Please design the middle body of a servomotor. It holds the stator and sheds its heat, about 100 W, into 40 °C air without a fan. Datum: front joint face on the shaft axis, z rearward; the rear joint is at z 106.5.

The stator is a steel stack 95.16 mm across and 50 mm long, loaded from the rear, with its front face at z 30. It reacts 10 N m. A 4 x 8 mm pin, radial at x 4.4, z 75, enters a notch in it from y 45 outward.

The end castings have spigots 6 mm long: 92.92 mm in front, 95.92 mm behind. Each joint has a 3 mm dowel, 6.5 mm deep at (49.5, 26.5). Four M5 tie bolts pass end to end on a 106 mm circle, on the diagonals. Beside the front joint, 13 mm screw heads on a 145 mm circle, also on the diagonals, need a clear path from behind. Quantity: 3,000 a year.

Constant section, long thin fins and good conduction point to an extrusion in 6063-T6. Cast fins would need draft along their length and would lose over half of their gaps.

Each side has seven fins 2.4 mm thick at 8.8 mm pitch between two 6 mm ones, 120 mm over the tips. The outline is about 870 mm, over twice that of a plain octagon. The corners have no fins: the metal there ends 62.4 mm from the axis and clears the screw heads by 3.6 mm.

The bore steps down from the rear: 96, 95, then 93 mm. The stack enters freely, shrinks into the 95 mm seat with 0.16 mm and stops on the 1 mm shoulder at z 30. Heated to 200 °C, the seat opens by 0.4 mm. Under the grooves the wall is 5.7 mm.

The tie-bolt passages are 5.8 mm and stay as extruded, so they have extra play. Dowels take over the clocking. The pin's hole comes out between two fins, where it can be drilled.

CAD program (build123d, mm):

```python
"""Finned housing."""

from math import cos, radians, sin
from build123d import *

LEAD_IN = 0.5
FLANGE_T = 16
FRONT_REGISTER = 93
REAR_REGISTER = 96
TIE_CIRCLE = 106
DOWEL_XY = (49.5, 26.5)
DOWEL_D = 3
DOWEL_SEAT_L = 7.2
FINNED_L, OVER_FINS, BODY, FLAT = 106.5, 120, 106.4, 70
FINS, FIN_T, FIN_PITCH, FIN_R = 7, 2.4, 8.8, 0.5
EDGE_FIN_T, OVER_EDGE_FINS = 6, 82.4
REGISTER_L = 6.5
TIE_PASSAGE = 5.8  # the tie bolts' holes stay as extruded, so they are ISO 273 coarse
STATOR_D = 95
STACK_AT = 46
PIN_D = 4
PIN_X = FIN_PITCH / 2
PIN_FROM = 45
PIN_AT = 91
DIAGONALS = (45, 135, 225, 315)
BOTTOM = (Align.CENTER, Align.CENTER, Align.MIN)
TOP = (Align.CENTER, Align.CENTER, Align.MAX)


def polar(r, angle):
    return r * cos(radians(angle)), r * sin(radians(angle))


TIE_XY = [polar(TIE_CIRCLE / 2, a) for a in DIAGONALS]


def outline(points, plane=Plane.XY):
    """A face through points; a third number rounds that corner."""
    with BuildSketch(plane) as face:
        with BuildLine():
            Polyline([p[:2] for p in points], close=True)
        make_face()
        for x, y, r in (p for p in points if len(p) > 2):
            fillet(face.vertices().sort_by_distance((x, y, 0))[0], r)
    return face.sketch


def half_section(points):
    """The (r, z) outline of a round piece."""
    return outline(points, Plane.XZ)


def fin_points():
    """The extrusion's outside: on each face seven thin fins between two wide ones."""
    floor, tip, outer = BODY / 2, OVER_FINS / 2, OVER_EDGE_FINS / 2
    inner, foot = outer - EDGE_FIN_T, (BODY + FLAT) / 2 - outer
    side = [(foot, -outer, FIN_R), (tip, -outer, FIN_R), (tip, -inner, FIN_R), (floor, -inner, FIN_R)]
    for k in range(FINS):
        y = (k - (FINS - 1) / 2) * FIN_PITCH
        side += [(floor, y - FIN_T / 2, FIN_R), (tip, y - FIN_T / 2, FIN_R), (tip, y + FIN_T / 2, FIN_R), (floor, y + FIN_T / 2, FIN_R)]
    side += [(floor, inner, FIN_R), (tip, inner, FIN_R), (tip, outer, FIN_R), (foot, outer, FIN_R)]
    return [(x * c - y * s, x * s + y * c, r) for c, s in ((1, 0), (0, 1), (-1, 0), (0, -1)) for x, y, r in side]


def finned_bore_points():
    """(r, z) through the finned housing from the rear: register, stator seat, shoulder, register."""
    rear, seat, front, shoulder = REAR_REGISTER / 2, STATOR_D / 2, FRONT_REGISTER / 2, STACK_AT - FLANGE_T
    return [(rear + LEAD_IN, FINNED_L), (rear, FINNED_L - 2 * LEAD_IN), (rear, FINNED_L - REGISTER_L), (seat, FINNED_L - REGISTER_L - 2 * LEAD_IN),
            (seat, shoulder), (front, shoulder), (front, 2 * LEAD_IN), (front + LEAD_IN, 0)]


with BuildPart() as housing:
    with BuildSketch() as section:
        Polygon([p[:2] for p in fin_points()], align=None)
        fillet(section.vertices(), FIN_R)
        with Locations(*TIE_XY):
            Circle(TIE_PASSAGE / 2, mode=Mode.SUBTRACT)
    extrude(amount=FINNED_L)
    revolve(half_section([(0, FINNED_L), *finned_bore_points(), (0, 0)]), Axis.Z, mode=Mode.SUBTRACT)
    with Locations((*DOWEL_XY, 0)):
        Cylinder(DOWEL_D / 2, DOWEL_SEAT_L, align=BOTTOM, mode=Mode.SUBTRACT)
    with Locations((*DOWEL_XY, FINNED_L)):
        Cylinder(DOWEL_D / 2, DOWEL_SEAT_L, align=TOP, mode=Mode.SUBTRACT)
    with Locations(Plane((PIN_X, PIN_FROM, PIN_AT - FLANGE_T), z_dir=(0, 1, 0))):
        Cylinder(PIN_D / 2, BODY / 2 - PIN_FROM, align=BOTTOM, mode=Mode.SUBTRACT)

result = housing.part
```
